Inside a closed camera head, one bracket holds a camera and two light bars that look out sideways, 30 degrees down. It bolts to a flat upright wall, the datum.

The camera's axis runs parallel to the wall, 73 mm from it. The camera is 40 mm square, with two M3 threads in its back, 14 mm either side of the axis, toward and away from the wall. A 15 mm plug enters the middle of its back. The light bars, 26 × 70 mm, lie with their long side parallel to the wall, centred 23 and 123 mm from it. Each has two M5 threads 50 mm apart and a lead from the middle of its back.

The wall has two M4 nuts, 68 mm apart, 25 mm behind the units' backs. The head's rear rim lies 148 mm from the wall. The three units weigh 0.45 kg. 100 a year.

All three units have their backs in one plane, so a single folded angle can carry them. The tilt comes from the nuts in the wall, which keeps the bend at 90 degrees and lets one piece serve both sides.

The upright is 88 mm wide and reaches 138 mm from the wall, 2 mm past the outer light and 10 mm short of the rim. The foot is 40 mm long and points backward. Its two 4.5 mm holes lie outside the plug's way and can be reached from the open side.

I use 2 mm 5052, laser-cut and folded, and leave it bare as the head is dry. With the optical axis 30 degrees down, half the weight, 2.2 N, bends the sheet. At 73 mm it sags about 0.07 mm.

Three 20 mm holes pass the camera's plug and the lights' leads, so each unit is wired from behind.

CAD program (CadQuery, mm):

```python
"""Camera bracket."""

import cadquery as cq

COVER_T = 2
TUBE = 40
CLEAR = {3: 3.4, 4: 4.5, 5: 5.5, 6: 6.6, 8: 9, 10: 11}  # clearance holes
MAST_Y = 100
HEAD_Y = 105
WINDOW_Y = 48
LIGHT_BAR = (70, 26, 66)
LIGHT_PITCH = 50
CAMERA_BRACKET_W, CAMERA_FOOT, CAMERA_SCREW_X, CAMERA_SCREWS, UNIT_SCREWS, LIGHT_SCREWS, PLUG_HOLE = 88, 40, -25, 68, 28, 50, 20
HEAD_FRAME_Y = MAST_Y - TUBE / 2

reach = HEAD_Y + WINDOW_Y - HEAD_FRAME_Y
height = reach + LIGHT_PITCH + LIGHT_BAR[1] / 2 + COVER_T

# Section of bent sheet: the inside radius is one thickness
bracket = (
    cq.Workplane("XY")
    .moveTo(-CAMERA_FOOT, 0)
    .lineTo(-2 * COVER_T, 0)
    .tangentArcPoint((0, 2 * COVER_T), relative=False)
    .lineTo(0, height)
    .lineTo(-COVER_T, height)
    .lineTo(-COVER_T, 2 * COVER_T)
    .tangentArcPoint((-2 * COVER_T, COVER_T), relative=False)
    .lineTo(-CAMERA_FOOT, COVER_T)
    .close()
    .extrude(CAMERA_BRACKET_W / 2, both=True)
)

camera_holes = (
    cq.Workplane("XZ")
    .pushPoints([(CAMERA_SCREW_X, -CAMERA_SCREWS / 2), (CAMERA_SCREW_X, CAMERA_SCREWS / 2)])
    .circle(CLEAR[4] / 2)
    .extrude(-COVER_T)
)

light_holes = (
    cq.Workplane("YZ", origin=(0, reach, 0))
    .pushPoints([(-LIGHT_PITCH, 0), (0, 0), (LIGHT_PITCH, 0)])
    .circle(PLUG_HOLE / 2)  # an M12 plug passes
    .pushPoints([(-UNIT_SCREWS / 2, 0), (UNIT_SCREWS / 2, 0)])
    .circle(CLEAR[3] / 2)
    .rarray(2 * LIGHT_PITCH, LIGHT_SCREWS, 2, 2)
    .circle(CLEAR[5] / 2)
    .extrude(-COVER_T)
)

result = bracket.cut(camera_holes).cut(light_holes)
```
